Four posts at the corners of a drone's battery cage join its roof to its floor and hang the whole cage from rubber mounts.

- Distance between roof and floor: 30 mm.
- Top: the M3 stud of a rubber mount comes through the roof and reaches 6 mm into the post.
- Bottom: an M3 screw comes through the floor and reaches 5 mm in. It is tightened last, when the post already hangs on its mount, and the rubber must not be twisted.
- The battery's side is 9 mm from the post's axis.
- Pull along the post: up to 30 N.
- Quantity: 1,200 a year.

The pull is small; the tightening torque is the real problem. On a round post, the bottom screw would wind up the rubber above it. I use hexagon bar, 5.5 mm across flats, so an ordinary M3 spanner holds the post while the screw is driven.

Aluminium bar is sawn to 30 mm, faced and tapped at both ends, so the flats cost no milling. Each thread is 7 mm deep in an 8 mm core hole, enough for the 6 mm stud and the 5 mm screw. The middle stays solid.

Between thread and flat 1.25 mm of wall remains. The section there is about 19 mm², so 30 N makes 1.6 MPa. The post's corners reach 3.2 mm from its axis, well clear of the battery.

The model, in build123d:

```python
"""Corner post. Hexagon bar, so that a spanner takes the screw's torque and the damper doesn't."""

from build123d import *

DOWN = (Align.CENTER, Align.CENTER, Align.MAX)
M3 = 3
M3_CORE = 2.5
TAP_DEPTH, CORE_DEPTH = 7, 8  # blind M3 holes
POST = (5, 30)
POST_FLATS = 5.5


def tapped(*planes, depth=TAP_DEPTH, core=CORE_DEPTH):
    """Blind M3 holes that go in against each plane's normal."""
    with Locations(*planes):
        Cylinder(M3 / 2, depth, align=DOWN, mode=Mode.SUBTRACT)
        Cylinder(M3_CORE / 2, core, align=DOWN, mode=Mode.SUBTRACT)


with BuildPart() as post:
    with BuildSketch():
        RegularPolygon(POST_FLATS / 2, 6, major_radius=False)
    extrude(amount=POST[1])
    tapped(Plane.XY.offset(POST[1]), -Plane.XY)

result = post.part
```
